Side plate of a ratchet handle; 200,000 a year, outdoors. Datum: spool axis at mid-width; x outward, y away from the grip, z toward the frame's base. Handle shut.

- Turns on the 25 mm spool, between a wheel ending at x 34.1 and a pin starting at x 37.05.
- Grip rod: 7 mm tenon at y −198, z −4.5, shoulder at x 48.4. Cross rod: 6 mm tenon at y −68.5, z −3.5, shoulder at x 34.4.
- Drive pawl: 2.66 mm plate, underside on a line through the axis, falling 12.5° toward −y. Ear 21.6 to 58 out; slides 10 outward. Its spring, 8 mm inside and 11.2 outside, needs a post 47 out, square to the pawl.
- Holding pawl's ear: 21 to 47.5 out, rising 12.5°, underside 1.2 above that line. Block it when shut; push it back 6 mm between 125° and 180°.
- Bolt head, 21.9 mm across, at y −95.5, z 18, reaches x 36.5.
- Hand: 250 N.

One plate can carry every interface in its outline and holes, so I stamp it from 2.28 mm C45 strip in a progressive die and zinc plate it. That gauge fits between wheel and pin with play on both sides.

The upper edge lies just under the holding pawl's ear when shut, and a shoulder 1 mm behind the ear blocks it. Round the spool, a lobe of 22.5 mm radius, set off centre, eases the ear back as the handle opens. The edge then dips to pass under the bolt's head. At this waist the arm is 28 mm deep: 250 N × 106 mm gives about 90 MPa.

A slot 3.16 mm high guides the drive pawl and stops its pull. It opens into a 13 mm window, where a 7 mm lug reaches through the spring's coil, so no separate post is needed. Beyond the waist the arm steps out 14 mm to the grip rod's shoulder, in gentle bends.

The part in FreeCAD (millimetres):

```python
"""Right arm."""

import FreeCAD as App
import Part
from FreeCAD import Vector
from math import acos, asin, atan2, cos, degrees, radians, sin, sqrt, tan

FRAME_T = 3.04
WHEEL_T = 4.76
ARM_T = 2.28
DRIVE_T = 2.66
SIDE_PLAY, SLOT_PLAY = 0.3, 0.25
WALL_X = 26
WHEEL_X = WALL_X + FRAME_T + SIDE_PLAY
ARM_X = WHEEL_X + WHEEL_T + SIDE_PLAY
SPOOL_HOLE = 25.4
SLANT = 12.5
PULL = 10
HOLD_OFFSET = 1.2
HOLD_BACK = 47.5
DRIVE_TIP = 21.6
DRIVE_EAR = 58
CORNER_R = 1.3
RING_R, LOBE_AT, LOBE_R = 19.5, (3.5, -5.5), 22.5  # the lobe eases the holding pawl out, from the stroke's end to fully open; one arc
LOCK_PLAY, LOCK_H, LOCK_L, WAIST, ARM_CORNER_R = 1, 3.6, 8, (-92, 6.5), 1.2
FLARE_END, FLARE, ARM_BEND_R = -150, 14, 60
GRIP_AT, ARM_TIP_R, ROD_AT = (-198, -4.5), 9.5, (-68.5, -3.5)
COIL_Y, WINDOW, LUG = 47, (13, -3.2, 9.6), (7, 3.2)  # width and levels; below the slot the window lets the coil in
GRIP_ROD, CROSS_ROD = (9, 7, 9.5, 3), (8, 6, 8.2, 1.5)  # shank, tenon, head, head's height
RIVET_PLAY = 0.2

X_AXIS = Vector(1, 0, 0)


def polar(radius, angle):
    return Vector(0, radius * cos(radians(angle)), radius * sin(radians(angle)))


def scaled(vector, length):
    """A vector of the given length in the same direction."""
    return vector * (length / vector.Length)


def belt_angle(a, ra, b, rb):
    """Where a belt from circle a to circle b, both on its left, touches them."""
    run = b - a
    return degrees(atan2(run.z, run.y) - asin((rb - ra) / run.Length)) - 90


def arc_middle(centre, start, end):
    """The middle of a corner's arc."""
    return centre + scaled((start - centre) + (end - centre), ARM_CORNER_R)


def arc(start, middle, end):
    return Part.Arc(start, middle, end).toShape()


def round_corners(body, points, radius):
    """Round the edges whose middles are nearest to points."""
    edges = [min(body.Edges, key=lambda e: e.CenterOfMass.distanceToPoint(p)) for p in points]
    return body.makeFillet(radius, edges)


def pawl_slot(front, back, thickness):
    """A slot whose round corners stop the pawl's ear at front and at back."""
    ends = 2 * (CORNER_R - sqrt(CORNER_R**2 - (CORNER_R - SLOT_PLAY) ** 2))
    length, height = back - front + ends, thickness + 2 * SLOT_PLAY
    y, z = -back - ends / 2, -SLOT_PLAY
    slot = Part.makeBox(2 * ARM_X, length, height, Vector(0, y, z))
    corners = [Vector(ARM_X, cy, cz) for cy in (y, y + length) for cz in (z, z + height)]
    return round_corners(slot, corners, CORNER_R)


def coil_window():
    (wide, low, high), (lug, tip) = WINDOW, LUG
    half = [(wide / 2, low), (wide / 2, high), (lug / 2, high), (lug / 2, tip)]
    outline = half + [(-y, z) for y, z in reversed(half)]
    points = [Vector(0, y, z) for y, z in outline]
    window = Part.Face(Part.makePolygon(points + points[:1])).extrude(X_AXIS * (2 * ARM_X))
    corners = [Vector(ARM_X, y, z) for y, z in outline]
    window = round_corners(window, corners[3:5], 1.1)
    window = round_corners(window, corners[1:3] + corners[5:7], 1.4)
    window = round_corners(window, [corners[0], corners[7]], 1.2)
    return window.translated(Vector(0, -COIL_Y, 0))


def arm_blank():
    """The arm's shape from the side, as a thick block."""
    on_pawl = lambda back, up: polar(-back, -SLANT) + polar(HOLD_OFFSET - SLOT_PLAY + up, 90 - SLANT)
    lock = HOLD_BACK + LOCK_PLAY
    waist, grip, lobe = Vector(0, *WAIST), Vector(0, *GRIP_AT), Vector(0, *LOBE_AT)

    top = belt_angle(waist, 0, grip, ARM_TIP_R)
    bottom = belt_angle(grip, ARM_TIP_R, lobe, LOBE_R)
    grip_start, grip_middle, grip_end = [grip + polar(ARM_TIP_R, a) for a in (top, (top + bottom) / 2, bottom)]
    lobe_start = lobe + polar(LOBE_R, bottom)

    # the hollow corner between the lobe and the ring
    reach = RING_R + ARM_CORNER_R
    turn = acos((reach**2 + lobe.Length**2 - (LOBE_R + ARM_CORNER_R) ** 2) / (2 * reach * lobe.Length))
    front = polar(reach, degrees(atan2(lobe.z, lobe.y) + turn))
    lobe_end = lobe + scaled(front - lobe, LOBE_R)
    ring_start = scaled(front, RING_R)

    # the hollow corner between the ring and the edge that rests on the holding pawl's ear
    back = sqrt(reach**2 - (HOLD_OFFSET - SLOT_PLAY + ARM_CORNER_R) ** 2)
    rear = on_pawl(back, ARM_CORNER_R)
    ring_end = scaled(rear, RING_R)
    rest_start = on_pawl(back, 0)

    # the edge that rests on the holding pawl's ear, and the shoulder that locks it
    shoulder = [on_pawl(lock, 0), on_pawl(lock + 0.4, LOCK_H), on_pawl(lock + LOCK_L, LOCK_H + 0.5)]

    outline = Part.Wire(
        Part.makePolygon([rest_start, *shoulder, waist, grip_start]).Edges
        + [
            arc(grip_start, grip_middle, grip_end),
            Part.LineSegment(grip_end, lobe_start).toShape(),
            arc(lobe_start, lobe + polar(LOBE_R, 0), lobe_end),
            arc(lobe_end, arc_middle(front, lobe_end, ring_start), ring_start),
            arc(ring_start, polar(RING_R, 90), ring_end),
            arc(ring_end, arc_middle(rear, ring_end, rest_start), rest_start),
        ]
    )
    body = Part.Face(outline).extrude(X_AXIS * (2 * ARM_X))
    corners = [p + X_AXIS * ARM_X for p in shoulder]
    body = round_corners(body, corners[:2], ARM_CORNER_R)
    body = round_corners(body, corners[2:], 4)

    body = body.cut(Part.makeCylinder(SPOOL_HOLE / 2, 2 * ARM_X, Vector(0, 0, 0), X_AXIS))
    for at, (_, tenon, *_) in ((GRIP_AT, GRIP_ROD), (ROD_AT, CROSS_ROD)):
        body = body.cut(Part.makeCylinder((tenon + RIVET_PLAY) / 2, 2 * ARM_X, Vector(0, *at), X_AXIS))

    slot = pawl_slot(DRIVE_TIP - 1, DRIVE_EAR + PULL, DRIVE_T)
    window = coil_window()  # its lug reaches right through the spring's coil
    for opening in (slot, window):
        body = body.cut(opening.rotated(Vector(0, 0, 0), X_AXIS, SLANT))
    return body


def bent_sheet():
    """The sheet, flared towards the grip."""
    shift = ARM_T / 2 * tan(atan2(FLARE, WAIST[0] - FLARE_END) / 2)
    y_top, y_end = 2 * LOBE_R, GRIP_AT[0] - 2 * ARM_TIP_R
    inner = [(ARM_X, WAIST[0] - shift), (ARM_X + FLARE, FLARE_END - shift)]
    outer = [(ARM_X + ARM_T, WAIST[0] + shift), (ARM_X + FLARE + ARM_T, FLARE_END + shift)]
    outline = (
        [(ARM_X, y_top), *inner, (ARM_X + FLARE, y_end)]
        + [(ARM_X + FLARE + ARM_T, y_end), *reversed(outer), (ARM_X + ARM_T, y_top)]
    )
    points = [Vector(x, y, -2 * LOBE_R) for x, y in outline]
    sheet = Part.Face(Part.makePolygon(points + points[:1])).extrude(Vector(0, 0, 4 * LOBE_R))
    sheet = round_corners(sheet, [Vector(*inner[0], 0), Vector(*outer[1], 0)], ARM_BEND_R + ARM_T)
    return round_corners(sheet, [Vector(*outer[0], 0), Vector(*inner[1], 0)], ARM_BEND_R)


arm = arm_blank().common(bent_sheet())

result = arm
Part.show(result)
```
